Close and seal the far end of a slotted air cylinder at 0.8 MPa (393 N), and bolt it to the machine. Datum: outer face, mid-plane x = 0, base z = 0, in mm.

- Tube, starting 30 in: bore 25 ±0.15 at z = 22; M4 threads at x = ±12, z = 7 and 34; air passages at x = ±18.5, z = 12.5, the plus one for this chamber; rail plates 0.8 thick, M2.5 button heads at x = ±15.5, z = 26.5. Each plate has three lobes: radius 2.9 round its screw, and radius 2 round x = ±23.5, z = 24.55 and round x = ±17.7, z = 34.4.
- Belt clamp: 14.2 wide, z = 33.6 to 38.1, enters lifted by 0.5, then is pressed down.
- Seal belt: 8.9 wide, closes the slot and runs on under the clamp to 2 in. Steel dust band: 14 x 0.1, underside at z = 38, comes in from the tube and ends about 20 in, lying on the clamp.
- Machine: x = ±23, 7 in; M5 from above, M6 from below. This cover and its twin, 1.2 m apart between screws, alone carry the cylinder with 35 kg on its table; a blow on a stop reaches 1.3 kN.
- Ports: two G 1/8 toward +x, 16.5 in, z = 13 and 30, one per chamber. Likewise two G 1/16 at the front, at x = 0, z = 22 and x = 15, z = 24.5, and two M5 in the base, at x = 0, 23.5 in and x = 18.5, 16.5 in. Plugs close those not in use.
- Cushion tube: shank 10.05 x 7, on the bore's axis; M4 x 0.5 bleed needle from +x.
- A stop plate passes over at z = 41.5.

2,000 a year.

Outline and belt tunnel are constant along the tube, so I take a slice of 6063 profile and machine the rest. The body is 30 mm long, 60 wide and 40.5 high. Its crown is faced to 41.1, which leaves 0.4 mm under the stop plate.

A 24.7 mm boss, 6 mm long, enters the bore even at its lower limit. Its 22 mm groove squeezes an O-ring of 2 mm cord by 0.5 mm. Four M4 bolts share 393 N, about 98 N each. A blow on the other end's stop adds up to 1.3 kN, or 325 N each. With both covers held fast, 35 kg bends the joint by at most 4/27 x 343 N x 1.2 m = 61 N m, so the upper two bolts, 34 mm above the base, take 0.9 kN more each. That makes about 1.3 kN; tightened to 3 N m, a bolt clamps with about 3.7 kN, and the joint stays shut.

The same 61 N m tips this cover over its inner foot, 23 mm from the machine's screws, and the blow, pulling at z = 22, adds 1.3 kN x 22 mm = 29 N m. Each of the two screws takes 90 N m / 23 mm / 2 = 2.0 kN. An M5 of class 8.8, tightened to 5.5 N m, clamps with about 5.5 kN, so the foot stays down; at a friction of 0.15 the two hold 1.6 kN against the blow.

The tunnel is 14.6 wide and reaches z = 38.8, so the clamp can go in lifted. Four M3 set screws press down from the crown, two on the clamp and two on the dust band, and the tunnel's inner mouth is flared for the band. Shallow pockets clear the rail plates and their screws.

The upper port feeds this chamber and the lower one the other passage. A cross drilling joins this chamber's passage to the bore, and a pressed steel ball closes its mouth. Both circuits also come out at the front and the base. Every port not in use must be plugged before air is let in.

The model, in FreeCAD:

```python
"""Far head cover."""

import math

import FreeCAD as App
import Part
from FreeCAD import Vector

BORE = 25
AXIS_Z = 22
THREADS = {  # major diameter, pitch, tap drill
    "M2.5": (2.5, 0.45, 2.05), "M3": (3, 0.5, 2.5), "M4": (4, 0.7, 3.3), "M4x0.5": (4, 0.5, 3.5),
    "M5": (5, 0.8, 4.2), "M6": (6, 1, 5.1), "M10x1": (10, 1, 9),
    "G1/16": (7.723, 0.907, 6.8), "G1/8": (9.728, 0.907, 8.8),  # parallel pipe threads, ISO 228
}
DRILL_POINT = 140
HEAD_L, HEAD_W, HEAD_H = 30, 60, 40.5
CROWN_W, CROWN_H = 31, 41.1             # faced, so that the stop plate passes over it
MOUNT_X, MOUNT_IN, MOUNT_D = 23, 7, 5.5  # mounting holes on 46 x 1206, for M5 to ISO 273
BOLT_X, BOLT_ZS, BOLT_SINK = 12, (7, 34), 4.5
TUNNEL_W, TUNNEL_Z = 14.6, (33.6, 38.8)
FUNNEL_R, FUNNEL_H = 1.5, 1.3           # the band's lead-in to the tunnel
BAND_SCREW_X, BAND_SCREW_IN = 5.5, 25
BELT_SCREW_INS = (4.5, 12.5)
PORT_IN, PORT_ZS = 16.5, (13, 30)       # side ports G 1/8 to ISO 16030: 7.4 of full thread, in a milled face
PORT_THREAD, PORT_DEPTH = 9.2, 10.6
FRONT_PORTS = ((0, AXIS_Z), (15, 24.5))
NEEDLE_IN = 24.5
BOTTOM_PORTS = ((0, 23.5), (18.5, PORT_IN))  # x and depth
BOTTOM_SEAT = (11.4, 1.1)               # for an O-ring 8.5 x 1.5 against the machine's base
BORE_PLAY = 0.3                         # of the boss in the bore, which is as extruded, within 0.15 either way
BOSS_D, BOSS_L = BORE - BORE_PLAY, 6
GASKET_GROOVE_D, GASKET_GROOVE_W = 22, 2.7  # squeezes an O-ring 21 x 2 by 0.5
BYPASS_SEAT = (8.5, 1.15)               # for an O-ring 5.5 x 1.5
AIR_D, BLEED_D, BLEED_X = 4, 2, 8.2     # drillings
CROSS_IN, CROSS_Z = 25.5, 13            # the drilling that a ball closes, 1.5 or more from the other circuit's side port
UPPER_DIP = 16                          # of the drilling from the upper side port to the bore
FRONT_LEAN, FRONT_OFFSET = 17, 1.4      # the drilling from the outer front port leans down and outward, under that one
BALL_PRESS = 0.1
SPIGOT_SEAT_D = 10
SPIGOT_SEAT_L = 7
NEEDLE_MOUTH, NEEDLE_BORE_L, NEEDLE_SEAT_IN, NEEDLE_SEAT_D = (7, 5), 10.6, 23, 2.2
RING_GROOVE_D = 7.8
RING_GROOVE = (0.9, 1.8)
CLAMP_T = 0.8
CLAMP_SCREW = (15.5, 26.5)
LEDGE_Z = 25.5
BYPASS_X = 18.5
BYPASS_Z = 12.5
RAIL_T = 2.5
RAIL_PROUD = 0.3
LEVEL_RAIL = (23, LEDGE_Z + RAIL_PROUD)  # middles of the running faces
TILTED_RAIL, TILT = (18.6, 33.5), 45


def slant(up, off):
    """x and z of a point measured from the middle of the tilted rail's face: up along the face, off away from it."""
    c, s = math.cos(math.radians(TILT)), math.sin(math.radians(TILT))
    return TILTED_RAIL[0] + up * c + off * s, TILTED_RAIL[1] + up * s - off * c


def both_sides(half):
    """A whole outline from its right half."""
    return [*half, *[(-c[0], *c[1:]) for c in reversed(half) if c[0]]]


def outline(corners, y=0):
    """A face across y through corners (x, z), or (x, z, radius) where they are rounded."""
    points = [Vector(c[0], y, c[1]) for c in corners]
    turns = []
    for i, corner in enumerate(corners):
        p = points[i]
        if len(corner) < 3:
            turns.append((p,))
            continue
        radius = corner[2]
        a = (points[i - 1] - p).normalize()
        b = (points[(i + 1) % len(points)] - p).normalize()
        half = a.getAngle(b) / 2
        reach = radius / math.tan(half)
        middle = p + (a + b).normalize() * (radius / math.sin(half) - radius)
        turns.append((p + a * reach, middle, p + b * reach))
    edges = []
    for before, here in zip(turns[-1:] + turns[:-1], turns):
        edges.append(Part.LineSegment(before[-1], here[0]).toShape())
        if len(here) > 1:
            edges.append(Part.Arc(*here).toShape())
    return Part.Face(Part.Wire(edges))


def place(at, z_dir=(0, 0, 1)):
    return App.Placement(Vector(at), App.Rotation(Vector(0, 0, 1), Vector(z_dir)))


def turned(profile):
    """A solid of revolution about z from (radius, z) corners."""
    return outline(profile).revolve(Vector(0, 0, 0), Vector(0, 0, 1), 360)


class Drilling:
    """One drilled hole: its mouth, its direction into the metal, and its full diameter's depth."""

    def __init__(self, name, at, way, d, depth, thread="", thread_depth=0, seat=(), chamfer=0, reamed=False):
        self.name = name
        self.at = at
        self.way = way
        self.d = d
        self.depth = depth
        self.thread = thread
        self.thread_depth = thread_depth
        self.seat = seat        # flat counterbore: diameter, depth
        self.chamfer = chamfer  # at the mouth, or on the counterbore's floor
        self.reamed = reamed


def tapped(name, at, way, thread, thread_depth, depth, seat=(), chamfer=0.3):
    return Drilling(name, at, way, THREADS[thread][2], depth, thread, thread_depth, seat, 0 if seat else chamfer)


def drilled(holes):
    """What the drills, taps and counterbores of these holes take out."""
    tools = []
    for hole in holes:
        steps = [hole.seat] if hole.seat else []
        steps += [(THREADS[hole.thread][0], hole.thread_depth)] if hole.thread else []
        steps += [(hole.d, hole.depth)]
        profile, z = [(0, 0)], 0
        for d, depth in steps:
            profile += [(d / 2, z), (d / 2, depth)]
            z = depth
        if hole.chamfer:
            k = 3 if hole.seat else 1
            r, mouth = profile[k]
            profile[k:k + 1] = [(r + hole.chamfer, mouth), (r, mouth + hole.chamfer)]
        profile.append((0, z + hole.d / 2 / math.tan(math.radians(DRILL_POINT / 2))))
        tools.append(turned(profile).transformed(place(hole.at, hole.way).toMatrix()))
    return tools


LEAD_IN = 0.5


def end_clamp_outline(grow=0):
    """Three lobes: round the screw, and over the end of each rail."""
    lobes = [(CLAMP_SCREW, 2.9), ((LEVEL_RAIL[0] + 0.5, LEVEL_RAIL[1] - RAIL_T / 2), 2), (slant(0, -RAIL_T / 2), 2)]
    corners = []
    for (before, r0), (centre, r), (after, r1) in zip(lobes[-1:] + lobes, lobes, lobes[1:] + lobes):
        a0 = math.atan2(centre[1] - before[1], centre[0] - before[0]) - math.acos((r0 - r) / math.dist(before, centre))
        a1 = math.atan2(after[1] - centre[1], after[0] - centre[0]) - math.acos((r - r1) / math.dist(centre, after))
        half = (a1 - a0) % math.tau / 2
        reach = (r + grow) / math.cos(half)
        corners.append((centre[0] + reach * math.cos(a0 + half), centre[1] + reach * math.sin(a0 + half), r + grow))
    return corners


def head_section():
    crown, half = CROWN_W / 2, HEAD_W / 2
    body = both_sides([(half - 0.6, 0), (half, 0.6), (half, HEAD_H - 0.6), (half - 0.6, HEAD_H), (crown + 1, HEAD_H), (crown, CROWN_H)])
    tunnel = outline(both_sides([(TUNNEL_W / 2, TUNNEL_Z[0], 1.2), (TUNNEL_W / 2, TUNNEL_Z[1], 0.4)]))
    bore = Part.Face(Part.Wire(Part.Circle(Vector(0, 0, AXIS_Z), Vector(0, -1, 0), BORE / 2).toShape()))
    return outline(body).cut(tunnel.cut(bore)).Faces[0]


def head_holes(way):
    """The holes of a head cover whose inside lies toward way. The upper side port and the middle ports feed this end
    of the bore, and the other three feed the opposite end through a passage in the tube."""
    side, inner, boss = HEAD_W / 2, way * HEAD_L, way * (HEAD_L + BOSS_L)
    inward, back, up, down, left = (0, way, 0), (0, -way, 0), (0, 0, 1), (0, 0, -1), (-1, 0, 0)
    dip, lean, holes = math.radians(UPPER_DIP), math.radians(FRONT_LEAN), []
    for x in (MOUNT_X, -MOUNT_X):
        holes += [Drilling("mounting hole", (x, way * MOUNT_IN, HEAD_H), down, MOUNT_D, HEAD_H - 12, seat=(9, 5.5)),
                  tapped("mounting thread", (x, way * MOUNT_IN, 0), up, "M6", 9.5, 13)]
    holes += [Drilling("cover bolt", (x, 0, z), inward, 4.5, HEAD_L + 0.5, seat=(7.6, BOLT_SINK)) for x in (BOLT_X, -BOLT_X) for z in BOLT_ZS]
    holes += [tapped("set screw", (x, way * depth, CROWN_H), down, "M3", 4, 4.8, chamfer=0.15) for x, depth in set_screw_places()]
    holes += [tapped("side port", (side, way * PORT_IN, z), left, "G1/8", PORT_THREAD, PORT_DEPTH, chamfer=0.4) for z in PORT_ZS]
    (x0, z0), (x1, z1) = FRONT_PORTS
    holes += [tapped("front port", (x0, 0, z0), inward, "G1/16", 7.5, HEAD_L), tapped("front port", (x1, 0, z1), inward, "G1/16", 7.5, 9)]
    holes += [Drilling("needle", (side, way * NEEDLE_IN, AXIS_Z), left, 5, NEEDLE_BORE_L, seat=NEEDLE_MOUTH, chamfer=0.4, reamed=True),
              tapped("needle thread", (side - NEEDLE_BORE_L, way * NEEDLE_IN, AXIS_Z), left, "M4x0.5", 8.7, NEEDLE_SEAT_IN - NEEDLE_BORE_L, chamfer=0)]
    # the air's way inside
    holes += [tapped("bottom port", (x, way * depth, 0), up, "M5", 7.5, AXIS_Z + (1 if x else -2), seat=BOTTOM_SEAT) for x, depth in BOTTOM_PORTS]
    aside = Vector(1, 0, -1).normalize()
    holes += [Drilling("front link", Vector(x1, 0, z1) - aside * FRONT_OFFSET, Vector(inward) * math.cos(lean) + aside * math.sin(lean), 3.5, 17.5),
              Drilling("lower link", (side - PORT_DEPTH, way * PORT_IN, PORT_ZS[0]), left, 6, 13.1 - PORT_DEPTH),
              Drilling("upper link", (side, way * PORT_IN, PORT_ZS[1] + 2), (-math.cos(dip), 0, -math.sin(dip)), AIR_D, 31),
              Drilling("needle seat", (side - NEEDLE_SEAT_IN, way * NEEDLE_IN, AXIS_Z), left, NEEDLE_SEAT_D, 4.2),
              Drilling("bleed", (BLEED_X, boss, AXIS_Z), back, BLEED_D, HEAD_L + BOSS_L - NEEDLE_IN),
              Drilling("spigot seat", (0, boss, AXIS_Z), back, SPIGOT_SEAT_D, SPIGOT_SEAT_L - 0.1, chamfer=0.4, reamed=True),
              Drilling("own passage", (-way * BYPASS_X, inner, BYPASS_Z), back, AIR_D, HEAD_L - CROSS_IN + 1, seat=BYPASS_SEAT),
              Drilling("other passage", (way * BYPASS_X, inner, BYPASS_Z), back, AIR_D, HEAD_L - PORT_IN + 1, seat=BYPASS_SEAT),
              Drilling("own link", (-way * side, way * CROSS_IN, CROSS_Z), (way, 0, 0), 3.7, side + 2),
              Drilling("ball seat", (-way * side, way * CROSS_IN, CROSS_Z), (way, 0, 0), AIR_D - BALL_PRESS, 5.5, chamfer=0.3, reamed=True)]
    if way < 0:
        holes += [Drilling("other link", (side - 13, way * PORT_IN, PORT_ZS[0]), left, AIR_D, side - 13 + BYPASS_X + 1)]
    return holes


def set_screw_places():
    return [(BAND_SCREW_X, BAND_SCREW_IN), (-BAND_SCREW_X, BAND_SCREW_IN), *[(0, depth) for depth in BELT_SCREW_INS]]


def funnel_wire(y, inset):
    """The rounded rectangle of the band's lead-in at y, drawn in by inset."""
    half, top = TUNNEL_W / 2 + LEAD_IN - inset, TUNNEL_Z[1] + LEAD_IN - inset
    bottom = TUNNEL_Z[1] + LEAD_IN - FUNNEL_H - 2 * FUNNEL_R + inset
    r = FUNNEL_R - inset
    return outline(both_sides([(half, bottom, r), (half, top, r)]), y).OuterWire


CLAMP_POCKET, CLAMP_HEAD_ROOM = CLAMP_T + 0.2, (5.5, 2.5)
way = -1

inner = way * HEAD_L
r, groove, flank = BOSS_D / 2, GASKET_GROOVE_D / 2, (BOSS_L - GASKET_GROOVE_W) / 2
boss = [(0, 0), (r, 0), (r, flank), (groove, flank), (groove, BOSS_L - flank), (r, BOSS_L - flank), (r, BOSS_L - 0.5), (r - 0.5, BOSS_L), (0, BOSS_L)]

part = head_section().extrude(Vector(0, way * HEAD_L, 0))
part = part.fuse(turned(boss).transformed(place((0, inner, AXIS_Z), (0, way, 0)).toMatrix())).removeSplitter()
for side in (1, -1):
    pocket = outline([(side * x, z, r) for x, z, r in end_clamp_outline(0.25)], inner)
    part = part.cut(pocket.extrude(Vector(0, -way * CLAMP_POCKET, 0)))
    part = part.cut(Part.makeCylinder(CLAMP_HEAD_ROOM[0] / 2, CLAMP_HEAD_ROOM[1],
                                      Vector(side * CLAMP_SCREW[0], inner, CLAMP_SCREW[1]), Vector(0, -way, 0)))

# lead-in for the band
funnel_l = FUNNEL_R - 0.5
part = part.cut(Part.makeLoft([funnel_wire(inner, 0), funnel_wire(inner - way * funnel_l, funnel_l)], True, True))

for tool in drilled(head_holes(way)):
    part = part.cut(tool)

# groove of the needle's snap ring
part = part.cut(Part.makeCylinder(RING_GROOVE_D / 2, RING_GROOVE[1] - RING_GROOVE[0],
                                  Vector(HEAD_W / 2 - RING_GROOVE[1], way * NEEDLE_IN, AXIS_Z), Vector(1, 0, 0)))

result = part.removeSplitter()
Part.show(result)
```
